Each pole of a 400 V transformer needs a finger-safe cover that guides two wires of 0.5 to 2.5 mm2, with or without ferrules, into spring clamps. From the bobbin's rack (y outward) and flange (z up), it plugs into two pockets at x ±3.75, 6.3 mm wide, y -4.26 to -1.4, z 7.3 to 17.3, and its ends must pin hooks there down to z 5; it encloses an insert 12 mm wide, y 3.1 to 23.5: a carrier with the contact bar and the clamp springs, whose latch head has its underside at z 26.1. The carrier's hood rises to z 29.3 and ends at y 12.4; from there the springs slope from z 25.4 to z 23 at y 16.2 and z 20.8 at y 18, and nothing beyond tops z 20.9. The wires meet a contact face at y 21.1, flared to y 22.7 at z 20.9; two pushers of 3 x 3.4 mm at x ±3.7, y 14.3, each held in by a shoulder that reaches back to y 11.1 and lies at z 30.8 to 32.95 at rest, travel 1.5 mm under a 3.5 x 0.5 mm screwdriver, and a 2 mm probe enters at x 0, y 13.6. Poles stand 15 mm apart, a wire may pull with 50 N, and 120,000 are needed yearly.

The 15 mm pitch allows a body 14.9 mm wide. Round the insert that leaves side walls of 1.1 to 1.35 mm, which PA6-GF30 V0 fills well. The room is cored from below, and slides keep the outer sides parallel for stacking.

Each entry narrows from 5.8 to 5.1 mm in one cone, so a ferrule finds no step. At its foot the wall lies at y 22.35, in front of the contact's flared edge, so a wire can't catch on that edge. No finger fits the opening.

Two solid prongs, 6 mm wide, plug into the pockets. They taper to 1.35 mm at the pockets' foot and reach z 5.1 to pin the hooks, so a pull can't prise the insert off the rack. Two 0.7 mm catches snap under the latch head. The roof has a guide for each pusher, with a slot for the screwdriver's blade, and a 2.1 mm square hole for the probe.

CAD program (CadQuery, mm):

```python
"""Terminal housing."""

from math import radians, tan
import cadquery as cq

DRAFT = 0.5  # on the deep moulded walls
SLOPE = tan(radians(DRAFT))
SNUG, PLAY, GAP = 0.05, 0.1, 0.2  # a side: of a tapered plug, of what sits still, and of what slides or latches
PITCH = 7.5
GUARD_Y = 30.5
GUARD_T = 1.3
RACK_Y, RACK_WALL, RACK_RIB, RACK_FROM, RACK_TOP = 35.7, 1, 0.3, 7.3, 17.3
POCKET_BACK, POCKET_FRONT = GUARD_Y + GUARD_T - RACK_FROM * SLOPE, RACK_Y - RACK_WALL - PLAY
TERM_Y = RACK_Y + RACK_RIB
TERM_W, TERM_L, TERM_H, TERM_WALL = 2 * PITCH - PLAY, 25.5, 35.5, 1.1
STEP_Y, STEP_Z, TOP_CHAMFER = 10, 31, 1.3
HEEL_Y, HEEL_Z = 16, 4.5
BROW_Z, BROW_RISE, BROW_DEPTH, BROW_RIB = 24.7, 1.6, 0.9, 6
FLUTE_W, FLUTE_X, FLUTE_DEPTH = 4.8, 3.1, 1.6
ENTRY_D, ENTRY_X, ENTRY_Y = 5.8, 3.5, 19.8
THROAT_D, THROAT_Z, CEILING, ROOF_T = 5.1, 21.1, 29.5, 1.5
HOLLOW_W, HOLLOW_TIP, HOLLOW_FROM = 3.6, 1, 2.2
PROBE_W, PROBE_Y, PROBE_MOUTH = 2.1, 13.6, 11
PRONG_W, PRONG_TOP, DIMPLE_W, DIMPLE_DEPTH = 6, 21.3, 2.6, 0.8
PRONG_TIP_T, PRONG_TIP, PRONG_LEAD = 1.35, 5.1, 0.5
PRONG_BACK, PRONG_Y = POCKET_BACK - TERM_Y, POCKET_FRONT - TERM_Y - SNUG
CATCH_W, CATCH_HOLE = 1.5, 1
CATCH, CATCH_Z, CATCH_LAND, CATCH_RAMP = 0.7, 26, 0.6, 2.5
ROOM_BACK, ROOM_FRONT, ROOM_R, INNER_W = 3, 23.5, 0.3, 12
LIP_Y = 5
SPRING_T = 0.45
SPRING_R = 3.2
CROWN_Z = 23.4
CROWN_R = SPRING_R + SPRING_T
PUSHER_W, PUSHER_L, PUSHER_X, PUSHER_Y, DRIVER_SLOT, DRIVER_DEPTH = 3, 3.4, 3.7, 14.3, 1.2, 0.8
STROKE = 1.5
SHOULDER_L = 1.5
SHOULDER_H = 2.15
GUIDE_Y, GUIDE_END = PUSHER_Y + PUSHER_L / 2, 23.6  # the spring keeps the pusher against this side of its guide
HOOD_END, HOOD_Z = PUSHER_Y - PUSHER_L / 2 - GAP, CROWN_Z + CROWN_R + 2 * GAP
STOP_Z = CEILING - GAP
SHOULDER_Z = STOP_Z + STROKE


def span(u0, u1, v0, v1, start, end):
    """A block between its limits at the start height, widened by the draft on its way to the end height."""
    grow = 2 * abs(end - start) * SLOPE
    return (
        cq.Workplane("XY", origin=((u0 + u1) / 2, (v0 + v1) / 2, start))
        .rect(u1 - u0, v1 - v0)
        .workplane(offset=end - start)
        .rect(u1 - u0 + grow, v1 - v0 + grow)
        .loft(ruled=True)
    )


def top_openings():
    """The wire entries, the lead-in for a test probe, and the windows over the catches inside the housing."""
    openings = (
        cq.Workplane("YZ")
        .polyline([(PROBE_MOUTH, TERM_H), (PROBE_Y, STEP_Z), (PROBE_Y, TERM_H)])
        .close()
        .extrude(PROBE_W / 2, both=True)
    )
    for x in (-ENTRY_X, ENTRY_X):
        entry = cq.Solid.makeCone(THROAT_D / 2, ENTRY_D / 2, TERM_H - THROAT_Z, cq.Vector(x, ENTRY_Y, THROAT_Z))
        openings = openings.union(cq.Workplane(obj=entry))
    for x in (-PITCH / 2, PITCH / 2):
        openings = openings.union(
            span(x - CATCH_W / 2, x + CATCH_W / 2, ROOM_BACK - PLAY, ROOM_BACK + CATCH_HOLE, CATCH_Z, STEP_Z)
        )
    return openings


def roof_openings():
    """What is cored from inside: the pushers' guides, the hole for a test probe, and hollows between the entries."""
    openings = span(-PROBE_W / 2, PROBE_W / 2, PROBE_Y - PROBE_W / 2, PROBE_Y + PROBE_W / 2, TERM_H, THROAT_Z)
    for x in (-PUSHER_X, PUSHER_X):
        openings = openings.union(
            span(x - PUSHER_W / 2 - GAP, x + PUSHER_W / 2 + GAP, GUIDE_Y - PUSHER_L - GAP - PLAY, GUIDE_Y, TERM_H, THROAT_Z)
        )
        # A 3.5 x 0.5 blade follows the pusher down this slot
        openings = openings.union(
            span(x - DRIVER_SLOT / 2, x + DRIVER_SLOT / 2, STEP_Y + TOP_CHAMFER, PUSHER_Y, TERM_H, THROAT_Z)
        )
    shoulder_back = PUSHER_Y - PUSHER_L / 2 - SHOULDER_L - GAP
    shoulders = (
        cq.Workplane("XY", origin=(0, (shoulder_back + PUSHER_Y) / 2, CEILING))
        .rarray(2 * PUSHER_X, 1, 2, 1)
        .rect(PUSHER_W + 2 * GAP, PUSHER_Y - shoulder_back)
        .extrude(SHOULDER_Z + SHOULDER_H - CEILING)
    )
    back, front = ENTRY_Y - HOLLOW_FROM, ENTRY_Y + HOLLOW_FROM
    hollows = (
        cq.Workplane("XY", origin=(0, 0, THROAT_Z))
        .polyline([(-PROBE_W / 2, PROBE_Y), (PROBE_W / 2, PROBE_Y), (HOLLOW_TIP / 2, back), (-HOLLOW_TIP / 2, back)])
        .close()
        .polyline([(-HOLLOW_TIP / 2, front), (HOLLOW_TIP / 2, front), (HOLLOW_W / 2, ROOM_FRONT), (-HOLLOW_W / 2, ROOM_FRONT)])
        .close()
        .extrude(TERM_H - ROOF_T - THROAT_Z, taper=DRAFT)
    )
    return openings.union(shoulders).union(hollows)


front_top = TERM_L - TERM_H * SLOPE
brow_top = BROW_Z + BROW_RISE

sections = []
for z, back in ((RACK_TOP, PRONG_BACK), (RACK_FROM, PRONG_Y - PRONG_TIP_T),
                (PRONG_TIP + PRONG_LEAD, PRONG_Y - PRONG_TIP_T + SNUG / 2), (PRONG_TIP, PRONG_Y - PRONG_TIP_T + PRONG_LEAD)):
    half = PRONG_W / 2 - (RACK_TOP - z) * SLOPE
    front = PRONG_Y + (z - RACK_FROM) * SLOPE
    sections.append(cq.Wire.makePolygon(
        [cq.Vector(-half, back, z), cq.Vector(half, back, z), cq.Vector(half, front, z), cq.Vector(-half, front, z)],
        close=True,
    ))
prong = cq.Workplane(obj=cq.Solid.makeLoft(sections, True))

housing = (
    cq.Workplane("YZ")
    .polyline([(HEEL_Y, 0), (TERM_L, 0), (front_top, TERM_H), (STEP_Y + (TERM_H - STEP_Z) * SLOPE, TERM_H), (STEP_Y, STEP_Z),
               ((STEP_Z - RACK_TOP) * SLOPE, STEP_Z), (0, RACK_TOP), ((RACK_TOP - HEEL_Z) * SLOPE, HEEL_Z)])
    .close()
    .extrude(TERM_W / 2, both=True)
    .edges(cq.selectors.NearestToPointSelector((0, STEP_Y, TERM_H)))
    .chamfer(TOP_CHAMFER)
    .edges(cq.selectors.NearestToPointSelector((0, 0, STEP_Z)))
    .chamfer(TOP_CHAMFER / 2)
)

# The brow is set back on both sides of a middle rib
for x in (BROW_RIB / 2, -TERM_W / 2):
    housing = housing.cut(
        cq.Workplane("YZ", origin=(x, 0, 0))
        .polyline([(TERM_L, BROW_Z), (TERM_L, TERM_H), (front_top - BROW_DEPTH, TERM_H),
                   (TERM_L - BROW_DEPTH - brow_top * SLOPE, brow_top)])
        .close()
        .extrude((TERM_W - BROW_RIB) / 2)
    )

# Flutes down the back
for x in (-FLUTE_X, FLUTE_X):
    for end in (0, 2 * RACK_TOP):
        housing = housing.cut(span(x - FLUTE_W / 2, x + FLUTE_W / 2, -FLUTE_DEPTH, FLUTE_DEPTH, RACK_TOP, end))

# Two prongs plug through the bobbin's pockets, and their tips pin the carrier's hooks
prong_front = ROOM_BACK - TERM_WALL
prong_root = (
    cq.Workplane("XY", origin=(0, (PRONG_BACK + prong_front) / 2, RACK_TOP))
    .rect(PRONG_W, prong_front - PRONG_BACK)
    .extrude(PRONG_TOP - RACK_TOP, taper=DRAFT)
    .faces(">Z")
    .edges("<Y")
    .chamfer(TOP_CHAMFER)
)
for x in (-PITCH / 2, PITCH / 2):
    housing = housing.union(prong_root.translate((x, 0, 0)))
    housing = housing.cut(
        span(x - DIMPLE_W / 2, x + DIMPLE_W / 2, PRONG_Y, FLUTE_DEPTH / 2, PRONG_TOP - DIMPLE_DEPTH, PRONG_TOP)
    )

# Room for the clamps, open below
room_grow = CEILING * SLOPE
room_mouth = (
    cq.Sketch()
    .rect(INNER_W + 2 * PLAY + 2 * room_grow, ROOM_FRONT - ROOM_BACK + 2 * room_grow)
    .vertices()
    .fillet(ROOM_R + room_grow)
)
housing = housing.cut(
    cq.Workplane("XY", origin=(0, (ROOM_BACK + ROOM_FRONT) / 2, 0))
    .placeSketch(room_mouth)
    .extrude(CEILING, taper=DRAFT)
)

# The back wall straddles the carrier's hooks
housing = housing.cut(span(-INNER_W / 2 - GAP, INNER_W / 2 + GAP, -LIP_Y, LIP_Y, RACK_FROM + GAP, GAP))
for x in (-PITCH / 2, PITCH / 2):
    housing = housing.union(prong.translate((x, 0, 0)))

# The entries' walls reach down to the bar and back the pushers, so that they can't cock; the guides back the carrier's hood
housing = housing.union(
    cq.Workplane("YZ")
    .polyline([(GUIDE_Y, GUIDE_END), (ENTRY_Y, THROAT_Z), (ROOM_FRONT + GAP, THROAT_Z), (ROOM_FRONT + GAP, CEILING),
               (HOOD_END + PLAY, CEILING), (HOOD_END + PLAY + SNUG, HOOD_Z + GAP), (HOOD_END + 3 * GAP, HOOD_Z),
               (GUIDE_Y - PLAY, HOOD_Z)])
    .close()
    .extrude(TERM_W / 2, both=True)
)

# Catches for the carrier's latch, each under a window in the step
for x in (-PITCH / 2, PITCH / 2):
    housing = housing.union(
        cq.Workplane("YZ", origin=(x, 0, 0))
        .polyline([(ROOM_BACK - PLAY, CATCH_Z - CATCH_RAMP), (ROOM_BACK + CATCH, CATCH_Z - CATCH_LAND),
                   (ROOM_BACK + CATCH, CATCH_Z), (ROOM_BACK - PLAY, CATCH_Z)])
        .close()
        .extrude(CATCH_W / 2, both=True)
    )
housing = housing.cut(top_openings()).cut(roof_openings())

# Notches that lead the screwdriver's blade in
housing = housing.cut(
    cq.Workplane("XY", origin=(0, (STEP_Y + PUSHER_Y) / 2, TERM_H))
    .rarray(2 * PUSHER_X, 1, 2, 1)
    .rect(DRIVER_SLOT + 2 * PLAY, PUSHER_Y - STEP_Y)
    .extrude(-DRIVER_DEPTH)
)

result = housing
```
